Sensor leads on a forklift's mast pass through screwed couplings, so that the moving part can be unplugged. One bracket holds two couplings on each side.

- Hangs below a horizontal steel plate (datum: its underside, z 0). A vertical band stands behind, its front face at x 0, reaching down to z -22.
- Couplings: M16 thread 14 mm long, hexagon 22 mm across flats, seated from behind with axes along x.
- Leave room under the band for fingers and a spanner.
- A lift cylinder begins at x 50. The leads bend between it and the couplings.
- Someone may tug a lead with 100 N.
- Vibration; indoor use.
- 240 a year.

A flat plate, its rear face in the plane of the band's front face, does the job. S235 is ample: 100 N at 78 mm bends a section 104 x 8 mm with only 7 MPa.

The thread sets the thickness. At 8 mm the couplings screw straight into the plate, with no nuts to reach in front. Their 14 mm threads end at x 14, which leaves 36 mm to the cylinder for the leads.

The plate hangs 100 mm deep. The two tapped holes sit at z -78, so the hexagons stay 43 mm below the band, with space for fingers. They are 56 mm apart, which leaves about 31 mm between hexagon corners for a spanner.

The top edge is welded to the horizontal plate. The top 22 mm lies against the band, which backs it when a lead is pulled to the rear. A forward pull is held by the weld alone: 100 N at 78 mm puts 50 MPa on a throat of 3 mm, 104 mm long, which is little for S235. The lower corners are rounded to 8 mm. It is cut from plate, then drilled and tapped.

The model, in FreeCAD:

```python
"""Socket bracket, drawn lying flat: x runs across, y is the brief's z (up), and z is the brief's x (forward)."""

import FreeCAD as App
import Part
from FreeCAD import Vector

SIDES = (-1, 1)

SOCKETS = [(s * 28, -78) for s in SIDES]
t = 8

piece = Part.makeBox(104, 100, t, Vector(-52, -100, 0))

# Round the two upright edges at the lower end
corners = [
    e for e in piece.Edges
    if abs(e.CenterOfMass.y + 100) < 1e-3 and abs(e.CenterOfMass.z - t / 2) < 1e-3
]
piece = piece.makeFillet(8, corners)

holes = [Part.makeCylinder(16 / 2, t + 2, Vector(x, y, -1)) for x, y in SOCKETS]
piece = piece.cut(holes)

result = piece
Part.show(result)
```
